The rotating floor of a camera head: it sits on the pan hub and carries two upright plates. Datum: the pan axis at the hub's top face, with x along the tilt axis.

- Hub: 25.4 mm flange with four threaded 6-32 holes at 45° on a 19.56 mm circle. The hub's own centre screw, head 5.6 mm across, must stay reachable from above through this part.
- Uprights: 6 mm plates, inner faces at x = ±15.875 mm, feet up to 50 mm wide in y. They will be cut to suit the joint chosen here.
- The uprights must come off with a screwdriver.
- Load: 310 N·mm tipping moment in any direction, plus 6.4 N of weight.
- Yearly need: 1,500. Used indoors.

I cut this from 6 mm ABS sheet by laser, as an H. The body is 31.75 mm wide, so its long edges set the distance between the uprights. Two tabs on each side, 12.5 mm wide and 6 mm long, pass through the uprights' full thickness. The tabs carry the shear. With their centres 30.9 mm apart, the whole tipping moment is only 310 / 30.9 = 10.0 N on a pair.

Tabs alone would let the uprights slide off, so each edge has a 2.3 mm pilot, 8 mm deep, for a tapping screw between them. This is what needs the thick sheet: 1.85 mm remains on each side of the pilot.

Four 3.7 mm holes take the hub's screws, and an 8 mm centre bore passes the hub's screw and its driver. The small holes are drilled in a jig, from the face and from both edges.

CAD program (CadQuery, mm):

```python
"""Tilt base."""

from math import cos, radians, sin
import cadquery as cq

T = 6.0
CLEAR = 3.7                     # passes a 6-32 screw
PILOT, PILOT_DEPTH = 2.3, 8.0   # for the tapping screws
BRACE_L = 31.75
HUB_PCD = 19.56
HUB_HOLES = [(HUB_PCD / 2 * cos(radians(a)), HUB_PCD / 2 * sin(radians(a))) for a in (45, 135, 225, 315)]
BASE_W, BASE_TAB = 43.4, 12.5
BASE_BORE = 8.0
INNER = BRACE_L / 2             # the uprights' faces, from the pan axis
OUTER = INNER + T

tabs = (
    cq.Workplane("XY")
    .rarray(1, BASE_W - BASE_TAB, 1, 2)
    .rect(2 * OUTER, BASE_TAB)
    .extrude(T)
)

base = (
    cq.Workplane("XY")
    .rect(2 * INNER, BASE_W)
    .extrude(T)
    .union(tabs)
    .faces(">Z")
    .workplane(origin=(0, 0, T))
    .hole(BASE_BORE)
    .pushPoints(HUB_HOLES)
    .hole(CLEAR)
)

for side in (-1, 1):
    pilot = (
        cq.Workplane("YZ", origin=(side * INNER, 0, T / 2))
        .circle(PILOT / 2)
        .extrude(-side * PILOT_DEPTH)
    )
    base = base.cut(pilot)

result = base
```
